Thirty thousand of these a year: the moving link of a servo joint, which swings 135 degrees each way about the output axis and carries the next limb.

Take the output axis as datum. Two 20 mm discs turn on it, their outer faces 52 mm apart. Each has four M2.5 threads on a 14 mm circle and a screw head up to 7 mm across in its centre. Only one disc drives; the other idles. The servo's case lies between them, 20 mm wide. It reaches 10 mm from the axis on the side where the link points when straight, and 30 mm on the other.

The limb's mounting face may lie up to 35 mm from the axis. It takes M3 screws on a 10 mm grid, two by four, round a 6.5 mm centre hole. Users want to refit the link in 45-degree steps.

At stall it carries 3 kg, 100 mm from the axis. Use is indoors and dry.

The swing sets the reach. At 135 degrees the web's inner edge passes the side of the case. With a 20 mm wide link of 2 mm sheet and the outer face at 28 mm, that edge is (28 − 2 − 10) × 0.707 = 11.3 mm from the centre plane, 1.3 mm clear. At 26 mm it would hit.

It is one U of 5052-H32, 56 mm across, stamped in a progressive die, tumbled and anodised. The leg ends are round and match the discs. An 8 mm hole clears the centre screw. Eight 2.7 mm holes on the 14 mm circle, of which four are used, give the 45-degree steps. Each step turns the whole swing with it, and at about 138 degrees from straight the web hits the case. So the designer of the servo's controller is asked for a travel that users can shorten in 45-degree steps at either end. For each step of the link they take one off on that side, before the link is driven.

The web is the weak place, since all the torque comes in through one leg. With half the weight on the idler, 2,940 − 14.7 × 27 = 2,540 N mm twists it at 2,540 / (0.312 × 20 × 2²) = 102 MPa. Yield in shear is about 110. The web's M3 holes are 3.4 mm, since at 3 mm, the screw's own size, eight screws have no play. Empty outer holes leave 13.2 mm of web at about 160 MPa, so the limb must use them.

The model, in CadQuery:

```python
"""Long bracket."""

import cadquery as cq

SHEET, BRACKET_W = 2, 20
BEND_R = 2  # the least radius of this sheet
LONG_SPAN, LONG_REACH = 56, 28
WEB_HOLE = 6.5
WEB_BOLT = 3.4  # clears M3, with play for eight screws
WEB_GRID = 10
LONG_WEB_ROWS = 4
LEG_HOLE = 8
LEG_BOLT = 2.7
BOLT_CIRCLE = 14
LEG_BOLTS = 8


def u_section(span, height):
    """A bracket's section: the web's outside lies on Z = 0 and the legs stand up."""
    side = span / 2
    outer_r = BEND_R + SHEET
    return (
        cq.Workplane("YZ")
        .moveTo(-side, height)
        .lineTo(-side, outer_r)
        .tangentArcPoint((outer_r, -outer_r))
        .lineTo(side - outer_r, 0)
        .tangentArcPoint((outer_r, outer_r))
        .lineTo(side, height)
        .lineTo(side - SHEET, height)
        .lineTo(side - SHEET, outer_r)
        .tangentArcPoint((-BEND_R, -BEND_R))
        .lineTo(-side + outer_r, SHEET)
        .tangentArcPoint((-BEND_R, BEND_R))
        .lineTo(-side + SHEET, height)
        .close()
    )


# The legs start overlong; the outline rounds them off
outline = (
    cq.Workplane("XZ", origin=(0, 0, LONG_REACH))
    .moveTo(-BRACKET_W / 2, -LONG_REACH)
    .lineTo(BRACKET_W / 2, -LONG_REACH)
    .lineTo(BRACKET_W / 2, 0)
    .threePointArc((0, BRACKET_W / 2), (-BRACKET_W / 2, 0))
    .close()
    .moveTo(0, 0)
    .circle(LEG_HOLE / 2)
    .polarArray(BOLT_CIRCLE / 2, 0, 360, LEG_BOLTS)
    .circle(LEG_BOLT / 2)
    .extrude(LONG_SPAN, both=True)
)

bracket = (
    u_section(LONG_SPAN, LONG_REACH + BRACKET_W)
    .extrude(BRACKET_W / 2, both=True)
    .intersect(outline)
    .copyWorkplane(cq.Workplane("XY", origin=(0, 0, SHEET)))
    .hole(WEB_HOLE, SHEET)
    .rarray(WEB_GRID, WEB_GRID, 2, LONG_WEB_ROWS)
    .hole(WEB_BOLT, SHEET)
)

result = bracket
```
